This is the bearing at each end of the arms that carry a dredging robot's digging head. It sits in a steel sleeve, 25 mm in bore and 58 mm long, and turns on a fixed stainless pin of 20 mm. An O-ring of 3 mm cord lies inside each end of the sleeve to keep sand out, and a grease nipple enters through the sleeve's wall at mid-length. The arm swings slowly through 50°, with up to 16 kN across the pin when the blade strikes something. All of it works in silty water. It must be replaceable without replacing the arm, and 160 are made a year.

Slow swinging under high load, in water, suits greased phosphor bronze. The two O-rings take 6 mm of the sleeve, which leaves 52 mm for the bush. The pressure is then 16,000/(20 × 52) = 15 MPa, which the bronze carries at this speed.

It is turned from bar to 25.05 mm outside, so it presses into the sleeve with 0.05 mm of interference. The bore is reamed to 20.1 mm; pressing in closes it by no more than that 0.05, so some play remains on the pin.

A groove 8 mm wide and 0.6 mm deep runs round the outside at mid-length, with a 3 mm hole through to the bore. Grease finds the hole whichever way round the bush is pressed in.

The part in CadQuery (millimetres):

```python
"""Arm bush."""

import cadquery as cq

BUSH_GREASE_D = 3
PIN_D = 20
PIN_HOLE = 20.1
BUSH_D = 25
SLEEVE_L = 58
PIN_RING = (PIN_D, 3)  # an O-ring at each end of a bush
BUSH_L = SLEEVE_L - 2 * PIN_RING[1]

outside = BUSH_D + 0.05
edge = 0.5
groove_d, groove_z, groove_width = BUSH_D - 1.2, BUSH_L / 2 - 4, 8

z = BUSH_L / 2
hole = BUSH_GREASE_D

piece = (
    cq.Workplane("XY")
    .circle(outside / 2)
    .circle(PIN_HOLE / 2)
    .extrude(BUSH_L)
    .faces("<Z or >Z")
    .edges()
    .chamfer(edge)
)

groove = (
    cq.Workplane("XY", origin=(0, 0, groove_z))
    .circle(outside)
    .circle(groove_d / 2)
    .extrude(groove_width)
)

grease_hole = cq.Workplane("YZ", origin=(0, 0, z)).circle(hole / 2).extrude(outside)

result = piece.cut(groove).cut(grease_hole)
```
